- Closes the gear case that drives a robot vacuum's roller, and supports the outer ends of two shafts.
- Datum: the case's joint face, outward positive; positions are (forward, up) from the roller's axis, in mm.
- Case edge: a belt round circles of radius 12.9 at (0, 0), 17.5 at (7.9, 17.0), 6.9 at (15.5, 33.1), and 5.5 at (8.2, 36.5) and (22.7, 29.7).
- ST2.2 screws at (−12.3, 11.3), (16.5, −2.2) and (2.1, 38.8).
- Output journal at (0, 0): 4.0 in diameter, from −0.1 to 1.8, 1,000 rpm, about 6 N when jammed.
- Fixed 2 mm pin at (7.9, 17.0), ending at 2.5 ± 0.5 (ISO 2338, 2 x 16, seated at its inner end). The gear on it has its face at −1.0 and needs 0.2 of end play.
- Grease inside, dust outside.
- Yearly need: 150,000.

Both shafts need their outer ends held in line, so the lid is also a bearing plate. Glass-filled nylon is stiff enough for that and, with grease, serves as a plain bearing. The load of 6 N on 4 x 1.8 mm is under 1 MPa.

It is a flat plate, 1.8 mm thick, that follows the edge of the case, with three round ears for the screws. A 4.2 mm hole carries the journal. If it ran right through, a ring 0.1 mm wide would lie open to the dust and let grease creep out. So the hole ends blind 2.1 mm from the joint face, 0.3 mm past the journal's end, under a 6.6 mm boss that stands 1.1 mm outward.

The pin needs more length than the plate offers, so a 5 mm boss stands 0.8 mm inward and 2.2 mm outward. Its blind hole is 2.05 mm in diameter and reaches 0.2 mm past the longest pin's end, to 3.2 mm from the joint face. With the same room past the nominal pin only, it would end at 2.7 mm, and the longest pin, which ends at 3.0 mm, would hold the lid 0.3 mm off its joint. The boss ends 4.0 mm from the joint face, which leaves a floor of 0.8 mm. The boss's inner face is also the gear's end stop and leaves it the 0.2 mm of play. With everything drawn along one direction, the mould needs no slides.

CAD program (FreeCAD, mm):

```python
"""Head gear cover. x points forward and y up from the roller's axis; the joint face lies on z = -84.5, and outward is -z."""

from math import acos, atan2, cos, degrees, hypot, radians, sin
import FreeCAD as App
import Part
from FreeCAD import Vector

WALL = 1.8
CLEAR = 2.5
BOSS = 5
ROLLER_TRAIN = [(0.5, 11, 60), (0.8, 22, 25)]
PIN_D = 2
BIG_CAN_HOLES = 16
BIG_CAN_BOSS = 10
ROLLER_GEAR_X = -83.5
GEAR_PLAY = 0.2  # the gear runs against this lid's boss, which leaves room for the gate's vestige on a rib of the gear
HEAD_GEAR_ANGLE = 65
HEAD_CASE_X = -84.5
HEAD_COVER_SCREWS = [(5, 15.9), (5, -15.9), (36, 14.5)]  # along and across the gear train


def polar(r, angle, about=(0, 0)):
    return about[0] + r * cos(radians(angle)), about[1] + r * sin(radians(angle))


def centres(stage):
    return stage[0] * (stage[1] + stage[2]) / 2


HEAD_MID = polar(centres(ROLLER_TRAIN[1]), HEAD_GEAR_ANGLE)
HEAD_MOTOR = polar(centres(ROLLER_TRAIN[0]), HEAD_GEAR_ANGLE, HEAD_MID)
HEAD_MOTOR_SCREWS = [polar(BIG_CAN_HOLES / 2, HEAD_GEAR_ANGLE + a, HEAD_MOTOR) for a in (90, -90)]
HEAD_COVER_AT = [polar(t, HEAD_GEAR_ANGLE + 90, polar(s, HEAD_GEAR_ANGLE)) for s, t in HEAD_COVER_SCREWS]


def hull(*circles):
    """The outline of a belt round circles (x, y, r), which are given anticlockwise."""
    pairs = list(zip(circles, circles[1:] + circles[:1]))
    normals = [degrees(atan2(b[1] - a[1], b[0] - a[0]) - acos((a[2] - b[2]) / hypot(b[0] - a[0], b[1] - a[1]))) for a, b in pairs]
    edges = []
    for k, (a, b) in enumerate(pairs):
        start, end = normals[k - 1], normals[k]
        first, middle, last = [Vector(*polar(a[2], angle, a), 0) for angle in (start, start + (end - start) % 360 / 2, end)]
        edges.append(Part.Arc(first, middle, last).toShape())
        edges.append(Part.LineSegment(last, Vector(*polar(b[2], end, b), 0)).toShape())
    return Part.Face(Part.Wire(edges))


def slab(face, z0, z1):
    """A straight extrusion between two levels."""
    return face.translated(Vector(0, 0, z0)).extrude(Vector(0, 0, z1 - z0))


def rods(points, d, z0, z1):
    return [Part.makeCylinder(d / 2, abs(z1 - z0), Vector(x, y, min(z0, z1))) for x, y in points]


O = [(0, 0)]


def head_gear_outline(by=0):
    upper, lower = HEAD_MOTOR_SCREWS
    return hull((0, 0, 13 + by), (*HEAD_MID, 17.6 + by), (*lower, 5.6 + by), (*HEAD_MOTOR, BIG_CAN_BOSS / 2 + 2 + by), (*upper, 5.6 + by), (*HEAD_MID, 17.6 + by))


back = HEAD_CASE_X - WALL
cover = slab(head_gear_outline(-0.15), HEAD_CASE_X, back)
bosses = rods(HEAD_COVER_AT, BOSS, HEAD_CASE_X, back)
bosses += rods([HEAD_MID], BOSS, ROLLER_GEAR_X - GEAR_PLAY, back - 2.2)
bosses += rods(O, 6.6, HEAD_CASE_X, back - 1.1)
cover = cover.multiFuse(bosses).removeSplitter()

holes = rods([HEAD_MID], PIN_D + 0.05, ROLLER_GEAR_X, back - 1.4)  # clears the longest pin
holes += rods(O, 4.2, HEAD_CASE_X, HEAD_CASE_X - 2.1)  # blind, to keep grease in and dust out
holes += rods(HEAD_COVER_AT, CLEAR, HEAD_CASE_X, back)
for hole in holes:
    cover = cover.cut(hole)

result = cover.removeSplitter()
Part.show(result)
```
